The column turns on a robot's base and carries the shoulder drive. Datum: the vertical axis, at the output face of the base's reducer; x forward, y toward the upper arm.

- Below: reducer output, 80 mm diameter, eight M8 on a 42 mm circle, and a 6 mm dowel at x = 34 mm. The base's outer shell, 178 mm across, ends at z = −19.7 mm.
- Shoulder axis: along y, at x = 100, z = 143 mm. Its drive seats at y = 23: flange 107 mm, spigot 84 mm, ten M5 on 96 mm. Its motor, 60 mm square, reaches back to y = −97, under a cover with four M4 on 130 mm.
- The upper arm's face turns at y = 77; no 1 mm wire may enter.
- A 17 mm cable trunk rises at x = −62. A 15 mm bundle loops round the drive at 67.5 mm radius, between its seat and the upper arm. Wiring is reached from behind, under a hood, whose bracket takes four M4 in the floor: at x = −46, y = ±34 and at x = −39, y = ±49 mm.
- Stops: about the vertical, a 10 mm pin in a 14 mm sleeve stands on the base at 75 mm radius, up to z = 0. About the shoulder, two M10 screw heads on the upper arm run at 69 mm radius, from y = 67 to 77 mm.

Peaks: 178 N m about the vertical, 204 N m about the shoulder, 285 N m of tilt. 100 a year.

This is a hollow shape with a cross-barrel, wanted 100 times a year, so I cast it in sand from A356 and machine only the seats, running faces and holes.

The cable loop sets the barrel. It needs 67.5 + 7.5 = 75 mm of radius, so the cavity is about 80 mm and the barrel 88 mm. The drive sits on a 12 mm wall, bored in line with the shoulder axis. The barrel's edge is faced at y = 76.3, which leaves 0.7 mm to the upper arm.

Tilt loads the floor hardest: 4 × 285 / (8 × 0.042) = 3.4 kN on the worst M8. The floor is therefore 13 mm thick, and 15 mm at the screws, while the shell is about 6 mm.

A window 124 mm wide opens the rear for wiring. Ribs cast into the column form the hard stops of both axes.

The part in CadQuery (millimetres):

```python
"""Column. The origin is on the vertical axis, 207 below the output face of the base's reducer. A1 is the vertical axis, A2 the shoulder axis."""

import math
import cadquery as cq

X, Y, Z = cq.Vector(1, 0, 0), cq.Vector(0, 1, 0), cq.Vector(0, 0, 1)
PITCH = {3: 0.5, 4: 0.7, 5: 0.8, 6: 1, 8: 1.25, 10: 1.5, 12: 1.5, 16: 1.5, 20: 1.5, 25: 1.5}
CLEAR = {3: 3.4, 4: 4.5, 5: 5.5, 6: 6.6, 8: 9, 10: 11}
LEAD_IN = 0.5
SEAM = 0.7  # between the machined edges of turning links: it keeps out the 1 mm wire of IP 40
SHOULDER_X = 100
SHOULDER_Z = 350
GEAR_25 = {"out_d": 80, "out_pcd": 42, "out_n": 8, "flange_d": 107, "pcd": 96, "n": 10}
DOWEL_25 = {"d": 6, "radius": 34, "outside": 10}
ADAPTER_D = 84
STOP_1_R = 75
RIB_1_W = 9
RIB_1_Z = 190
RIB_2_ANGLE = 225
GAUGE_D = 4
GAUGE_1 = (-8, 59)
GAUGE_2_R = 75
HUB_RING_D = 28
RING_GLAND = 1.5
PORT_M = 12
PAD = 2  # cast pads stand this much over the seats that are cut in them
BUSH_D = 22
TRUNK_OUT_R = 62
LOOP_2_R = 67.5
BARREL_R, COLUMN_SIDE, COLUMN_FAR, WALL_2_Y = 88, 73.5, -82, 23
RING_R, RING_Z, HUB_R, HUB_Z, UNDER_Z, FLOOR_Z = 95, 188, 47, 205, 209, 222
RING_EDGE = ((RING_R, FLOOR_Z - 7), (RING_R - 2, FLOOR_Z - 3), (RING_R - 7, FLOOR_Z))
COLUMN_LINE = ((SHOULDER_X, SHOULDER_Z, BARREL_R, 1), (28, 230, 16, 1), (94, 232, 18, 1))
HOOD_FRONT = 27
DOME_R = 72
UPPER_IN = 77
COLUMN_NEAR = UPPER_IN - SEAM
RECESS = 2  # depth of the pilot for a reducer's output


def ring(centre, way, pcd, count, start=0):
    """Points on a bolt circle about an axis, counted from x."""
    side = way.cross(X)
    angles = [math.radians(start + 360 * k / count) for k in range(count)]
    return [cq.Vector(centre) + (X * math.cos(a) + side * math.sin(a)) * (pcd / 2) for a in angles]


def flange_ring(gear, centre, way):
    return ring(centre, way, gear["pcd"], gear["n"], 180 / gear["n"])


def output_ring(gear, centre, way):
    return ring(centre, way, gear["out_pcd"], gear["out_n"], 180 / gear["out_n"])


def dowel_hole(dowel, centre, way, depth):
    """In the face that lies on a gear's output."""
    return "ream", dowel["d"], depth, way, ring(centre, way, 2 * dowel["radius"], 1)


def polar(x, y, z, radius, angle):
    """A point about an axis along y; the angle runs from x toward z."""
    return cq.Vector(x + radius * math.cos(math.radians(angle)), y, z + radius * math.sin(math.radians(angle)))


def facing(at, way):
    """The place of a round piece at a point, with its z along a way."""
    return cq.Location(cq.Plane(cq.Vector(at), X, way))


BRACKET_SCREWS = [(x, side * y) for x, y in ((-46, 34), (-39, 49)) for side in (1, -1)]
SHOULDER = cq.Vector(SHOULDER_X, 0, SHOULDER_Z)
# kind, diameter, depth, way, mouths; kind: drill, tap, ream, seat (bored to fit) or spot (flat floor)
COLUMN_CUTS = {
    "output pilot": ("seat", GEAR_25["out_d"], RECESS, Z, [(0, 0, HUB_Z)]),
    "output screws": ("drill", CLEAR[8], 18, Z, output_ring(GEAR_25, (0, 0, HUB_Z + RECESS), Z)),
    "O-ring gland": ("spot", HUB_RING_D, RING_GLAND, Z, [(0, 0, HUB_Z + RECESS)]),
    "grease port": ("tap", PORT_M, 20, Z, [(0, 0, HUB_Z + RECESS + RING_GLAND)]),
    "plug seat": ("spot", 21, PAD, -Z, [(0, 0, FLOOR_Z + PAD)]),
    "output dowel": dowel_hole(DOWEL_25, (0, 0, HUB_Z + RECESS), Z, DOWEL_25["outside"]),
    "A1 gauge hole": ("ream", GAUGE_D, FLOOR_Z - UNDER_Z + 1, Z, [(*GAUGE_1, UNDER_Z)]),
    "trunk way": ("drill", BUSH_D, FLOOR_Z - HUB_Z + 2, Z, [(-TRUNK_OUT_R, 0, HUB_Z)]),
    "bracket screws": ("tap", 4, FLOOR_Z - UNDER_Z + 2, Z, [(x, y, UNDER_Z) for x, y in BRACKET_SCREWS]),
    "A2 gauge hole": ("ream", GAUGE_D, 8, -Y, [polar(SHOULDER_X, COLUMN_NEAR - 2, SHOULDER_Z, GAUGE_2_R, RIB_2_ANGLE)]),
    "adapter seat": ("seat", ADAPTER_D, 13, -Y, [SHOULDER + Y * WALL_2_Y]),
    "reducer screws": ("tap", 5, 14, -Y, flange_ring(GEAR_25, SHOULDER + Y * WALL_2_Y, Y)),
    "adapter face": ("spot", GEAR_25["flange_d"] + 5, PAD, -Y, [SHOULDER + Y * (WALL_2_Y + PAD)]),
    "cable way": ("drill", BUSH_D, 13, -Y, [polar(SHOULDER_X, WALL_2_Y, SHOULDER_Z, LOOP_2_R, 180)]),
    "dome screws": ("tap", 4, 12, Y, ring(SHOULDER + Y * COLUMN_FAR, Y, 130, 4, 45)),
}


def block(x0, x1, y0, y1, z0, z1):
    return cq.Workplane().box(x1 - x0, y1 - y0, z1 - z0, centered=False).translate((x0, y0, z0))


def turned(profile, at=(0, 0, 0), way=Z):
    """The closed profile of (radius, height) points, revolved; a third number rounds that corner."""
    section = cq.Sketch().polygon([corner[:2] for corner in [*profile, profile[0]]])
    for corner in profile:
        if len(corner) > 2:
            nearest = cq.selectors.NearestToPointSelector((corner[0], corner[1], 0))
            section = section.vertices(nearest).fillet(corner[2]).reset()
    body = cq.Workplane("XZ").placeSketch(section).revolve(360, (0, 0, 0), (0, 1, 0))
    return body.val().moved(facing(at, way))


def rod(d, length, at=(0, 0, 0), way=Z, draft=0):
    return turned([(0, 0), (d / 2, 0), (d / 2 - length * math.tan(math.radians(draft)), length), (0, length)], at, way)


def pilot_hole(kind, d, depth):
    """Diameter and depth of the drilled hole under a thread or a reamed hole."""
    if kind == "tap":
        return round(d - PITCH[d], 1), depth + 2 * PITCH[d]
    return round(d - 0.2, 1), depth + 1


def machine(part, cuts):
    """Takes holes and seats out of a piece."""
    for kind, d, depth, way, mouths in cuts:
        r, floor = d / 2, [(0, depth)]
        if kind in ("tap", "ream"):
            pilot_d, pilot_depth = pilot_hole(kind, d, depth)
            floor = [(pilot_d / 2, depth), (pilot_d / 2, pilot_depth), (0, pilot_depth + pilot_d / 2 * math.tan(math.radians(20)))]
        mouth = [(r + LEAD_IN, 0), (r, LEAD_IN)] if kind == "seat" else [(r, 0)]
        hole = turned([(0, 0), *mouth, (r, depth), *floor])
        part = part.cut(cq.Compound.makeCompound([hole.moved(facing(at, way)) for at in mouths]))
    return part


def outline(circles, y, inset=0):
    """The taut line round the circles, at y, drawn in by the inset."""
    discs = [(x, z, r - inset * share) for x, z, r, share in circles]
    spans = list(zip(discs, discs[1:] + discs[:1]))
    turns = [math.degrees(math.atan2(b[1] - a[1], b[0] - a[0]) - math.acos((a[2] - b[2]) / math.dist(a[:2], b[:2]))) for a, b in spans]
    edges = []
    for (a, b), come, go in zip(spans, turns[-1:] + turns, turns):
        arc = [polar(a[0], y, a[1], a[2], turn) for turn in (come, come + (go - come) % 360 / 2, go)]
        edges += [cq.Edge.makeThreePointArc(*arc), cq.Edge.makeLine(arc[2], polar(b[0], y, b[1], b[2], go))]
    return cq.Wire.assembleEdges(edges)


def crown(y0, inset0, y1, inset1, lean0=3, lean1=80):
    """Rows (y, inset) along a rounded edge that leans from lean0 to lean1 degrees off y."""
    leans = [math.radians(lean0 + (lean1 - lean0) * k / 4) for k in range(5)]
    part = lambda f, a: (f(a) - f(leans[0])) / (f(leans[-1]) - f(leans[0]))
    return [(y0 + (y1 - y0) * part(math.sin, a), inset0 + (inset1 - inset0) * part(math.cos, a)) for a in leans]


def skin(circles, *runs, wall=0):
    """A body lofted across the arm through runs of rows (y, inset); with a wall, the room inside it."""
    circles = [(x, z, r - wall, share) for x, z, r, share in circles]
    lofts = [cq.Solid.makeLoft([outline(circles, y, inset) for y, inset in run]) for run in runs]
    body = cq.Workplane(obj=lofts[0])
    for loft in lofts[1:]:
        body = body.union(loft)
    return body


def radial_lug(centre, angle, r0, r1, width, height):
    """A drafted lug that stands along y, at an angle about the centre."""
    section = cq.Sketch().push([((r0 + r1) / 2, 0)]).rect(r1 - r0, width).reset().vertices().fillet(3)
    plane = cq.Plane(centre, polar(0, 0, 0, 1, angle), Y)
    return cq.Workplane(plane).placeSketch(section).extrude(height, taper=1)


def column_casting():
    room = (
        skin(COLUMN_LINE, crown(-68, 3, -72, 6.5), [(-68, 3), (0, 0)], [(0, 0), (67, 3)], wall=6)
        .union(block(-20, 40, -62, 62, FLOOR_Z - 20, 382).edges("|X").fillet(8))  # window under the hood
        .union(block(0, HOOD_FRONT - 1, -16, 16, 370, 404))  # way for a straight key to the A1 screws
        .union(block(0, 36, -16, 16, 370, 393))
        .cut(rod(2 * BARREL_R + 4, 70, SHOULDER + Y * (WALL_2_Y - 12), Y))
        .cut(block(-100, 200, -100, 100, 100, FLOOR_Z))
    )
    # rib of the A1 stop, cut away over the trunk
    rib = (
        cq.Workplane("YZ")
        .polyline([(-54, UNDER_Z + 1), (4 - RING_R, UNDER_Z + 1), (4 - RING_R, RIB_1_Z), (6 - STOP_1_R, RIB_1_Z), (-54, HUB_Z)])
        .close()
        .extrude(RIB_1_W / 2, both=True)
    )
    # A2 stop
    stop = radial_lug(SHOULDER + Y * (WALL_2_Y - 5), RIB_2_ANGLE, 48, BARREL_R - 3.5, 15, COLUMN_NEAR - WALL_2_Y + 3).cut(
        rod(116, 70, SHOULDER + Y * (WALL_2_Y + PAD), Y, -6)
    )
    return (
        skin(COLUMN_LINE, [(0, 0), (COLUMN_SIDE, 1.8)], [(0, 0), (-68, 2)], crown(-68, 2, COLUMN_FAR + 2, 12))
        .union(rod(2 * BARREL_R - 5, 5, SHOULDER + Y * (COLUMN_NEAR - 5), Y, 2))
        .union(rod(2 * DOME_R + 2, 5, SHOULDER + Y * (COLUMN_FAR + 5), -Y, 5))
        .union(turned([(0, RING_Z), (RING_R, RING_Z), *RING_EDGE, (0, FLOOR_Z)]))
        .cut(turned([(0, RING_Z - 3), (RING_R - 8, RING_Z - 3), (RING_R - 8.5, UNDER_Z, 3), (HUB_R + 3, UNDER_Z, 6), (HUB_R, HUB_Z), (0, HUB_Z)]))
        .union(rib)
        .cut(room)
        .union(rod(20, PAD + 1, Z * (FLOOR_Z - 1), Z, 10))
        .cut(turned([(0, 0), (40, 0), (40, WALL_2_Y), (55, WALL_2_Y), (55.5, WALL_2_Y - 4, 2), (80, WALL_2_Y - 4, 2.5), (81, 90), (0, 90)], SHOULDER, Y))  # room for the cable loop
        .union(stop)
        .cut(rod(118, 20, SHOULDER + Y * (COLUMN_FAR - 5), Y))
    )


result = machine(column_casting(), COLUMN_CUTS.values())
```
